The upper of two sliding stages in a robot's vertical arm.

- Datum: centre of the lower end; z up.
- Back: a size 15 rail, 890 mm long, centred at z = 467, M4 screws at 60 mm pitch.
- Beside the rail, two switch flags, each on two M3 screws: at z = 71 and 85, and at z = 850 and 864, all 14.5 mm left of the centre as seen from the front.
- Front: two size 15 guide blocks at z = 45 and 178, M4 threads on a 26 mm square.
- Two belt wheels, 52 mm across and 22 mm wide, on 10 mm pins that run front to back at z = 32 and 902. The belt runs down both sides. The upper wheel must move 2.5 mm either way and be drawn up by two M3 screws from the top, 33.2 mm apart.
- End plates at z = 0 and 935, each with four M4 screws at 26 × 33.2 mm.
- Belt clamps pass 21.5 mm either side of the centre.
- Load: about 65 N·m sideways when braking with the arm down.
- Stage mass counts against the lift motor. 400 a year.

Screws need thick metal in the front and back walls and at their ends, but not in the sides. An own extrusion puts metal only there: a 40 × 40 mm tube with 6.8 mm front and back walls and 3 mm sides. At 374 m a year a die is worth having. The clamps pass 1.5 mm from the sides.

The sideways load gives about 65 N·m / 6,160 mm³ = 11 MPa, so 6063-T6 is ample.

The wheels are wider than the tube. Both sides are therefore notched for 62 mm at each end. The lower pin has a press fit; the upper one lies in slots 15 mm long.

The guide blocks' screws sit inside the tube. A driver reaches them through 7.8 mm holes in the back wall, which clear the rail by 1.6 mm. Two shallow flutes run down each side.

CAD program (FreeCAD, mm):

```python
"""First stage."""

import FreeCAD as App
import Part
from FreeCAD import Vector

Y, Z = Vector(0, 1, 0), Vector(0, 0, 1)
SIDES = (-1, 1)
PLATE = 12.7
PRESS = 0.02  # a reamed seat is this much smaller than the pin or bush that is pressed in
PITCH = {3: 0.5, 4: 0.7, 5: 0.8, 6: 1, 8: 1.25, 10: 1.5}
CORE = {3: 2.5, 4: 3.3, 5: 4.2, 6: 5, 8: 6.8, 10: 8.5}
CLEAR = {3: 3.4, 4: 4.5, 5: 5.5, 6: 6.6, 8: 9, 10: 11}
COUNTERBORE = {3: 6.5, 4: 7.8, 5: 9.5, 6: 11, 8: 14, 10: 18}


def grid(a, b):
    """The corners of a rectangle a by b."""
    return [(i * a / 2, j * b / 2) for i in SIDES for j in SIDES]


def row(count, pitch):
    return [(k - (count - 1) / 2) * pitch for k in range(count)]


BLOCK_HOLES = (26, 26)
RAIL_GRIP = 7.2
RAIL_PITCH = 60
RETURN_BORE = 10
TAKE_UP = 2.5  # how far a tensioner goes either way
FIRST, FIRST_WALL, FIRST_SIDE, FIRST_Z = 40, 6.8, 3, (470, 1405)
FIRST_L = FIRST_Z[1] - FIRST_Z[0]
RETURN_Z = (502, 1372)
NOTCH_L = 62
NOTCH_R = 5
FIRST_RAIL_L = 890
END_T = PLATE
STAGE_ENDS = ((0, -1), (FIRST_L, 1))  # height, and the way out
ARM_FLAG_T = 3.42
ARM_FLAGS = ((533, 1), (1342, -1))  # the arm is up; the arm is at its lower limit
SECOND_BLOCKS_Z = (515, 648)
BLOCK_GRIP = 2.8


def rounds(d, zs, seats, way):
    """Cylinders along `way`, between two heights over each seat."""
    return [Part.makeCylinder(d / 2, abs(zs[1] - zs[0]), seat + way * min(zs), way) for seat in seats]


def clearance_holes(d, grip, way, seats, counterbore=0):
    """Holes for a set of screws. A seat lies under the head; grip is from there to where the thread begins."""
    holes = rounds(CLEAR[d], (-grip, 1), seats, way)
    if counterbore:
        holes += rounds(COUNTERBORE[d], (0, counterbore), seats, way)
    return holes


def tapped_holes(d, length, grip, way, seats, through=0):
    """Threads for a set of screws: through a wall of that thickness, or blind, with the tap drill's hole below."""
    start = -grip
    end = start - through if through else -length - 2 * PITCH[d]
    holes = rounds(d, (start + 0.3, end), seats, way)
    if not through:
        holes += rounds(CORE[d], (end, end - 2 * PITCH[d]), seats, way)
    return holes


def rounded_bar(w, d, radius, length):
    bar = Part.makeBox(w, d, length, Vector(-w / 2, -d / 2, 0))
    return bar.makeFillet(radius, [e for e in bar.Edges if e.BoundBox.ZLength > length / 2])


def first_section():
    """An extruded stage, with two flutes in each side."""
    bar = rounded_bar(FIRST, FIRST, 1, FIRST_L)
    room = rounded_bar(FIRST - 2 * FIRST_SIDE, FIRST - 2 * FIRST_WALL, 1, FIRST_L)
    flutes = [Part.makeBox(1.6, 3, FIRST_L, Vector(s * FIRST / 2 - 0.8, y - 1.5, 0)) for s in SIDES for y in row(2, 14)]
    return bar.cut(room).cut(flutes)


def notch(end, way):
    half = FIRST / 2 - FIRST_WALL
    inner = end + way * NOTCH_L
    box = Part.makeBox(2 * FIRST, 2 * half, NOTCH_L, Vector(-FIRST, -half, min(end, inner)))
    corners = [e for e in box.Edges if e.BoundBox.XLength > FIRST and abs(e.CenterOfMass.z - inner) < 0.01]
    return box.makeFillet(NOTCH_R, corners)


def tension_slot():
    r = RETURN_BORE / 2
    middle = RETURN_Z[1] - FIRST_Z[0]
    low, high = middle - TAKE_UP, middle + TAKE_UP
    a, b = Vector(r, -FIRST, high), Vector(-r, -FIRST, high)
    c, d = Vector(-r, -FIRST, low), Vector(r, -FIRST, low)
    wire = Part.Wire([
        Part.Arc(a, Vector(0, -FIRST, high + r), b).toShape(),
        Part.LineSegment(b, c).toShape(),
        Part.Arc(c, Vector(0, -FIRST, low - r), d).toShape(),
        Part.LineSegment(d, a).toShape(),
    ])
    return Part.Face(wire).extrude(Vector(0, 2 * FIRST, 0))


stage = first_section()
for end, way in ((0, 1), (FIRST_L, -1)):  # room for the return wheels
    stage = stage.cut(notch(end, way))
stage = stage.removeSplitter()

return_seat = Vector(0, 0, RETURN_Z[0] - FIRST_Z[0])
stage = stage.cut(rounds(RETURN_BORE - PRESS, (-FIRST / 2, FIRST / 2), [return_seat], Y))
stage = stage.cut(tension_slot())

tension_grip = FIRST_Z[1] + END_T - RETURN_Z[1] - RETURN_BORE / 2
tension_seats = [Vector(0, y, FIRST_L + END_T) for y in row(2, FIRST - FIRST_WALL)]
stage = stage.cut(clearance_holes(3, tension_grip, Z, tension_seats))

block_seats = [Vector(x, -FIRST / 2 + BLOCK_GRIP, z - FIRST_Z[0] + dz) for z in SECOND_BLOCKS_Z for dz, x in grid(*BLOCK_HOLES)]
stage = stage.cut(clearance_holes(4, BLOCK_GRIP, Y, block_seats, counterbore=FIRST))

rail_middle = sum(RETURN_Z) / 2 - FIRST_Z[0]
rail_count = int((FIRST_RAIL_L - 20) // RAIL_PITCH) + 1
rail_seats = [Vector(0, FIRST / 2 + RAIL_GRIP, rail_middle + z) for z in row(rail_count, RAIL_PITCH)]
stage = stage.cut(tapped_holes(4, 14, RAIL_GRIP, Y, rail_seats, through=FIRST_WALL))

flag_seats = [Vector(-14.5, FIRST / 2 + ARM_FLAG_T, z - FIRST_Z[0] + way * x) for z, way in ARM_FLAGS for x in (8, 22)]
stage = stage.cut(tapped_holes(3, 8, ARM_FLAG_T, Y, flag_seats, through=FIRST_WALL))

for end, way in STAGE_ENDS:
    end_seats = [Vector(x, y, end + way * END_T) for x, y in grid(26, FIRST - FIRST_WALL)]
    stage = stage.cut(tapped_holes(4, 25, END_T, Z * way, end_seats))

result = stage.removeSplitter()
Part.show(result)
```
